Two upright plates hold the nose camera of a quadcopter, one at each side, and let the pilot set its tilt by hand.
- Datum: tilt axis; x aft, y up, in mm.
- The floor's upper face is at y −22.5 and the deck's lower face at y 22.5. The floor is 2.5 thick, the deck 2.
- Slots with round ends, 2.7 wide, await the plate: 11.9 long in the floor, centred at x 2, and 8.9 long in the deck, centred at x 14.
- The camera has two M2 threads on each side: one on the axis, one 6 below it when level.
- Tilt: from level to at least 40° up, with a positive stop at each end, held by tightening the screws.
- The lens front is 16.5 ahead of the axis; the plates must stay out of the picture.
- 800 a year, low mass.

No screws are wanted at the floor or deck, so the plate has a tab at each end, 10 mm long below and 7 mm above. The deck traps it. Small reliefs at the roots of the tabs let the shoulders seat flat although a round cutter makes the corners. At 2.5 mm thick, the plate has 0.2 mm of play in its slots.

A 2.2 mm hole takes the axis screw. The second screw runs in an arc slot of 6 mm radius, whose ends stop the camera at level and at 45° up. Tightening both screws holds any angle between.

The front edge is 13 mm ahead of the axis, behind the lens front, and slopes back towards the deck. A large window leaves a frame and, joined to its front edge, a pad round the two screws.

It is milled from 7075-T6 sheet. Both sides of the camera use the same part.

The part in CadQuery (millimetres):

```python
"""Camera plate."""

import math
import cadquery as cq

M2_CLEAR = 2.2
PIVOT_Z = 46
TILT_MOST = 45
FOOT_H = 15
ARM_T = 6
PLATE_T = 2.5
TOP_T = 2
STANDOFF_H = 45
ARM_Z = FOOT_H
MAIN_Z = ARM_Z + ARM_T
FLOOR_Z = MAIN_Z + PLATE_T
TOP_Z = FLOOR_Z + STANDOFF_H
CHEEK_T = 2.5
RELIEF = 1.8
LOW_TAB, HIGH_TAB = (-3, 7), (10.5, 17.5)
CHEEK_FRONT, CHEEK_BACK = [(2, TOP_Z - PIVOT_Z, 1), (-13, 10, 10), (-13, -12, 12), (-9, FLOOR_Z - PIVOT_Z, 1)], 23
CHEEK_WINDOW = [(-5, -18, 2), (19.5, -18, 2), (19.5, 18, 2), (1.5, 18, 2), (-8, 9, 2), (-8, 4.5, 2), (4.5, 4.5, 4), (4.5, -10, 4), (-7, -12, 2)]
GUIDE_R = 6


def outline(corners):
    """A closed outline through (x, y, radius) corners."""
    points = [cq.Vector(x, y, 0) for x, y, _ in corners]
    sketch = cq.Workplane("XY")
    for i, (x, y, radius) in enumerate(corners):
        point = points[i]
        back = (points[i - 1] - point).normalized()
        ahead = (points[(i + 1) % len(points)] - point).normalized()
        half = back.getAngle(ahead) / 2
        setback = radius / math.tan(half)
        start = point + back * setback
        middle = point + (back + ahead).normalized() * (radius / math.sin(half) - radius)
        end = point + ahead * setback
        sketch = sketch.moveTo(start.x, start.y) if i == 0 else sketch.lineTo(start.x, start.y)
        sketch = sketch.threePointArc((middle.x, middle.y), (end.x, end.y))
    return sketch.close()


def tab(ends, shoulder, height):
    """A tab with a cutter relief at each root."""
    way, deep = math.copysign(1, ends[1] - ends[0]) * RELIEF, shoulder - math.copysign(1.3, height)
    return [(ends[0] - way, shoulder, 0.3), (ends[0] - way, deep, 0.85), (ends[0], deep, 0.85), (ends[0], shoulder + height, 0.5),
            (ends[1], shoulder + height, 0.5), (ends[1], deep, 0.85), (ends[1] + way, deep, 0.85), (ends[1] + way, shoulder, 0.3)]


def polar(radius, angle):
    return radius * math.cos(math.radians(angle)), radius * math.sin(math.radians(angle))


low, high = FLOOR_Z - PIVOT_Z, TOP_Z - PIVOT_Z
play = math.degrees((M2_CLEAR - 2) / 2 / GUIDE_R)

# the ends of this slot limit the tilt
first, last = 270 - TILT_MOST + play, 270 - play
middle = (first + last) / 2
inner, outer = GUIDE_R - M2_CLEAR / 2, GUIDE_R + M2_CLEAR / 2
slot = (
    cq.Workplane("XY")
    .moveTo(*polar(inner, first))
    .threePointArc(polar(inner, middle), polar(inner, last))
    .tangentArcPoint(polar(outer, last), relative=False)
    .threePointArc(polar(outer, middle), polar(outer, first))
    .tangentArcPoint(polar(inner, first), relative=False)
    .close()
    .extrude(CHEEK_T)
)

result = (
    outline([*CHEEK_FRONT, *tab(LOW_TAB, low, -PLATE_T), (CHEEK_BACK, low, 1), (CHEEK_BACK, high, 1), *tab(HIGH_TAB[::-1], high, TOP_T)])
    .extrude(CHEEK_T)
    .cut(outline(CHEEK_WINDOW).extrude(CHEEK_T))
    .cut(slot)
    .cut(cq.Workplane("XY").circle(M2_CLEAR / 2).extrude(CHEEK_T))
)
```
